Between a TV mount's arm and its tilting cross plate sits a part that turns on an upright 8 mm pin. Take the pin's axis and the arm's middle height as datum. The arm's end is 32.2 mm high and 22.5 mm wide, reaches 12 mm ahead of the axis and 11 mm behind it, and needs 0.4 mm of play, which a screw in the pin draws shut; behind it the arm is 20 mm wide and 30 mm high, and the part must turn 90° to each side of it. Four level M5 bolts with 5.4 mm square necks hold the cross plate, 9.5 mm ahead of the axis and 26 mm above and below. They clamp side plates whose inner faces are 53.2 mm apart, over washers 1.2 mm thick. The load is 196 N, 71 mm ahead of the axis. When folded, the part lies between tubes 71 mm apart. Each year 100,000 are made, for indoor use.

The part needs a fork for the pin and two cheeks for the bolts, at right angles to each other. One folded blank of 3 mm mild steel gives both, from a progressive die.

The fork's tabs stand 32.6 mm apart. The load puts 196 × 71 / 35.6 = 390 N on each, and at least 5.5 mm of metal surrounds the holes, which are reamed in line after bending. Reliefs beside the tabs keep their bends clear of the cheeks.

The cheeks are 50 mm over their outsides, which leaves 0.4 mm beside the washers for paint. Square 5.7 mm holes keep the bolts from turning, so one spanner is enough. At middle height the cheeks are cut back to 11.5 mm deep. The arm then clears them by 0.5 mm at 90° and meets them at 91°, which is the stop. The height of 66 mm leaves more than 2 mm to each tube when folded.

CAD program (CadQuery, mm):

```python
"""Yoke.

x runs across, y from the web's front face back toward the arm, and z up from the fork's middle height.
The pin's axis is at x = 0, y = 22.
"""

import cadquery as cq
from math import radians, tan

THICK, THICK_R, THICK_GAP = 3, 3, 3.1
THICK_OUT = THICK + THICK_R
CLAMP_PLAY = 0.4  # in the fork: the coat takes 0.16, and the pin's screw draws the rest shut
TUBE_H = 30
PIVOT_HOLE = 8
CAP_WALL = 1.1
CAP_H = TUBE_H + 2 * CAP_WALL
FORK_GAP = CAP_H + CLAMP_PLAY
PIVOT_GRIP = FORK_GAP + 2 * THICK
YOKE_PIVOT = 22
EAR_TAPER = 10
EAR_TIP = PIVOT_HOLE / 2 + 2 * THICK  # two thicknesses of metal stand behind the pin, at the tab's tip
YOKE_W, YOKE_TOP, YOKE_HOLE, YOKE_LOBE, TAB_W, TAB_R = 50, 33, 8, 19.5, 25, 9
YOKE_WAIST, WAIST_TOP, WAIST_LOW = 11.5, 17.5, -16  # lets the arm swing square, and stops it there
YOKE_BOLT_Y, BOLT_Z = 12.5, 26
NECK_HOLE = 5.7  # for the square neck of an M5 cup head bolt
TAB_ROOT, YOKE_FOOT = FORK_GAP / 2 - THICK_R, -PIVOT_GRIP / 2


def outline(corners):
    """A polygon from (x, y) and rounded (x, y, radius) corners."""
    shape = cq.Sketch().polygon([c[:2] for c in corners + corners[:1]])
    for x, y, radius in (c for c in corners if len(c) == 3):
        shape = shape.reset().vertices(cq.selectors.NearestToPointSelector((x, y, 0))).fillet(radius)
    return shape.reset()


def both_sides(half):
    """Corners on the +x side, followed by their mirror images."""
    return half + [(-x, *rest) for x, *rest in reversed(half)]


def ear(width, radius, pivot, start):
    """One side of a tapered ear, from the end of its bend (at start) to its tip."""
    length = pivot + EAR_TIP - THICK_OUT
    return [(width / 2, start), (width / 2 - length * tan(radians(EAR_TAPER)), start + length, radius)]


HORN_X = TAB_W / 2 + THICK_GAP
TAB_RELIEF = [(TAB_W / 2, TAB_ROOT), (TAB_W / 2, TAB_ROOT - THICK_GAP / 2, 1.5), (HORN_X, TAB_ROOT - THICK_GAP / 2, 1.5)]
YOKE_CHEEK = [(YOKE_LOBE, YOKE_TOP, 6), (YOKE_LOBE, WAIST_TOP, 4), (YOKE_WAIST, WAIST_TOP, 2), (YOKE_WAIST, WAIST_LOW, 2), (YOKE_LOBE, WAIST_LOW, 4),
              (YOKE_LOBE, -YOKE_TOP, 2), (THICK_OUT, -YOKE_TOP, 2), (THICK_OUT, YOKE_FOOT)]


def make_ear(width, radius, pivot):
    """A pivot ear, bent toward +y from a sheet that lies on y = 0 and ends at z = 0."""
    bend = (
        cq.Workplane("YZ")
        .center(THICK_OUT, 0)
        .circle(THICK_OUT)
        .circle(THICK_R)
        .extrude(width / 2, both=True)
        .intersect(cq.Workplane("XY").box(width, THICK_OUT, THICK_OUT, centered=(True, False, False)))
    )
    blade = (
        cq.Workplane("XY", origin=(0, 0, THICK_R))
        .placeSketch(outline(both_sides(ear(width, radius, pivot, THICK_OUT))))
        .extrude(THICK)
        .moveTo(0, pivot)
        .circle(PIVOT_HOLE / 2)
        .cutBlind(THICK)
    )
    return bend.union(blade)


# the bent sheet
channel = (
    cq.Workplane("XY")
    .box(YOKE_W, YOKE_LOBE, 2 * YOKE_TOP, centered=(True, False, True))
    .edges("|Z and <Y")
    .fillet(THICK_OUT)
)
inside = (
    cq.Workplane("XY", origin=(0, THICK, 0))
    .box(YOKE_W - 2 * THICK, YOKE_LOBE, 2 * YOKE_TOP, centered=(True, False, True))
    .edges("|Z and <Y")
    .fillet(THICK_R)
)

# the cheeks and their bolt holes
cheeks = (
    cq.Workplane("YZ")
    .placeSketch(outline([(0, YOKE_TOP), *YOKE_CHEEK, (0, YOKE_FOOT)]))
    .extrude(YOKE_W, both=True)
)
necks = (
    cq.Workplane("YZ")
    .pushPoints([(YOKE_BOLT_Y, BOLT_Z), (YOKE_BOLT_Y, -BOLT_Z)])
    .rect(NECK_HOLE, NECK_HOLE)
    .extrude(YOKE_W, both=True)
    .edges("|X")
    .fillet(0.5)
)

# the web, cut away around both ears, and its hole
relief = (
    cq.Workplane("XZ")
    .placeSketch(outline(both_sides([*TAB_RELIEF, (HORN_X, YOKE_TOP)])))
    .extrude(-THICK)
)
hole = cq.Workplane("XZ").circle(YOKE_HOLE / 2).extrude(-THICK)

yoke = (
    channel.cut(inside)
    .intersect(cheeks)
    .cut(necks)
    .cut(relief)
    .cut(relief.mirror("XY"))
    .cut(hole)
)

tab = make_ear(TAB_W, TAB_R, YOKE_PIVOT).translate((0, 0, TAB_ROOT))
for turn in (0, 180):
    yoke = yoke.union(tab.rotate((0, 0, 0), (0, 1, 0), turn))

result = yoke
```
